A sealed vacuum capacitor is closed by pinching its copper pump tube into a cold weld, and this part goes on afterwards to guard the weld's thin edge from knocks, because a leak there can't be repaired. Measured outward from the flat face where the tube emerges, the tube is 6.35 mm round at the face, an ellipse of 9.5 × 1.9 mm at 4 mm, and 9.5 × 0.4 mm at its end, 5 mm out. The part must also keep dust out of the 7.2 mm well around the tube by resting on the face, which is flat out to 9.9 mm diameter, and must end within 12 mm of it; it sees cabinet air from -55 to 125 °C and no load but handling, and we need 1,500 a year.

The pinch is 9.5 mm wide but the tube behind it only 6.35 mm, so a close-fitting cap has to deform to get on. I mould it in EPDM rubber, in a peroxide-cured low-temperature grade that stays flexible over -55 to 125 °C. The mouth hardly needs to stretch: its 6.35 mm bore is 19.9 mm round and the pinch about 20 mm, so it mainly flattens as it passes. The cavity then follows the pinch and grips behind its wide part.

The outside changes from a 9.8 mm circle at the mouth to a 13 × 4.5 mm ellipse at the end. Left at 9.8 mm all the way, it would have only 0.15 mm of rubber beside the pinch; widened, it has at least 1.1 mm. The length of 6.2 mm puts 1.2 mm of rubber in front of the edge.

At the mouth, the 9.8 mm outside laps the 7.2 mm well by 1.3 mm all round and stays on the flat. The end's rim is rounded to 0.5 mm.

The part in FreeCAD (millimetres):

```python
"""Tip cover. Stretches over the pinch and guards its edge."""

import FreeCAD as App
import Part
from FreeCAD import Vector

TUBE_D = 6.35
PINCH_W, PINCH_T, PINCH_TAPER, PINCH_L, PINCH_EDGE = 9.5, 1.9, 4, 1, 0.4
COVER_D, COVER_W, COVER_T, COVER_L, COVER_R = 9.8, 13, 4.5, 6.2, 0.5  # its end is square to the tube


def circle(d):
    return Part.Wire(Part.Circle(Vector(0, 0, 0), Vector(0, 0, 1), d / 2).toShape())


def ellipse(w, t, z):
    return Part.Wire(Part.Ellipse(Vector(0, 0, z), w / 2, t / 2).toShape())


def pinch():
    """The outside of the pump tube beyond the flat face where it emerges, at z = 0."""
    sections = [
        circle(TUBE_D),
        ellipse(PINCH_W, PINCH_T, PINCH_TAPER),
        ellipse(PINCH_W, PINCH_EDGE, PINCH_TAPER + PINCH_L),
    ]
    return Part.makeLoft(sections, True, True)


cover = Part.makeLoft([circle(COVER_D), ellipse(COVER_W, COVER_T, COVER_L)], True)
end_edges = [e for e in cover.Edges if e.CenterOfMass.z > COVER_L - 0.01]
cover = cover.makeFillet(COVER_R, end_edges)
cover = cover.cut(pinch())

result = cover
Part.show(result)
```
